A sprung arm pushes a scraper round the floor of a wok. I need the link that joins the arm's fork to the scraper's sheet carrier at two places, so that the carrier cannot twist on its mount.

Origin: the middle of the fork's slot, with x outward and y up. The slot is 6.2 mm wide, and the link crosses it rising 8° outward. The carrier's flat top flange lies at y = −19.1, from x = −26.5 to 23.5. Its upright strip runs from x = 23.5 to 36.5, between y = −63.5 and −7.5, with its back at z = 3. The link is welded at fork, flange and strip, and beside the strip also to the edge of the blade's backing plate.

In a jam, 111 N acts on the blade 80 mm below the origin, square to the x-y plane. Hot food, a wok at up to 260 °C, and daily washing. Yearly need: 500.

Torsion decides this part. The jam twists the bar in the fork by 111 N × 80 mm = 8.9 N m, shared by its two sides. In 7 mm wire that is 66 MPa of shear, equal to about 114 MPa in tension, against some 130 MPa at which 304 yields near 260 °C; a jam at full heat is still to be tested. Wire of 6 mm would reach about 182 MPa: it would hold cold, where 304 yields at some 230 MPa, but at full heat that is about 40% too much and would leave the bar twisted. Wire of 5 mm would reach about 314 MPa and yield even cold.

So the link is one piece of 7 mm stainless wire, bent and polished, with no crevices of its own. It also fills the fork's slot, widened as asked below, with 0.2 mm to spare.

Wire of 7 mm needs more room than the brief gives. The fork's designer is asked for a slot 7.2 mm wide and 0.5 mm deeper. The carrier's designer is asked to move flange and strip 0.5 mm away from the link: the flange's top down to y = −19.6, and the strip's back out to z = 3.5. The blade and its backing plate move out with the strip but stay at their height on the wok, so their designer is asked to cut both back 0.5 mm at the top, under the flange, and 0.7 mm at the edge beside the leg.

The bar is 45.5 mm long and slopes 8°. At its inner end a tight bend of 6.5 mm radius turns the wire back under the bar; that leaves only 3 mm on the inside, so the wire is bought annealed. The 16 mm tail then lies flat on the carrier's flange, which gives a long seam. At the outer end a 12 mm bend leads into an 18 mm leg, straight down along the strip. Bar, tail and leg lie in one plane, so the bender needs no rotation between bends.

The model, in build123d:

```python
"""Stirrup. The origin lies on the stirrer's axis at counter height; the middle of the fork's slot is STIRRUP_MID, at x = 46.5 and y = 223.5."""

from math import cos, radians, sin
from build123d import *

def polar(radius, angle, centre=(0, 0)):
    return centre[0] + radius * cos(radians(angle)), centre[1] + radius * sin(radians(angle))


KNEE_Z = 304
SHORT_ANGLE = 30
WIRE_D = 7  # 6 mm would yield in a jam at full heat
STIRRUP_AT, STIRRUP_SLOPE, STIRRUP_BAR, STIRRUP_BENDS, STIRRUP_LEGS = 93, 8, (23, 22.5), (6.5, 12), (16, 18)
STIRRUP_MID = polar(STIRRUP_AT, 270 + SHORT_ANGLE, (0, KNEE_Z))
STIRRUP_IN, STIRRUP_OUT = (polar(radius, STIRRUP_SLOPE - 90, polar(s * bar, STIRRUP_SLOPE, STIRRUP_MID)) for s, radius, bar in zip((-1, 1), STIRRUP_BENDS, STIRRUP_BAR))  # centres of both bends

(small, large), (short, long) = STIRRUP_BENDS, STIRRUP_LEGS
with BuildPart() as stirrup:
    with BuildLine() as wire:
        tail = Line(polar(short, 0, polar(small, 270, STIRRUP_IN)), polar(small, 270, STIRRUP_IN))
        eye = JernArc(tail @ 1, tail % 1, small, STIRRUP_SLOPE - 180)
        bar = PolarLine(eye @ 1, sum(STIRRUP_BAR), STIRRUP_SLOPE)
        knee = JernArc(bar @ 1, bar % 1, large, -90 - STIRRUP_SLOPE)
        PolarLine(knee @ 1, long, 270)
    with BuildSketch(Plane(tail @ 0, z_dir=tail % 0)):
        Circle(WIRE_D / 2)
    sweep(path=wire.line)

result = stirrup.part
```
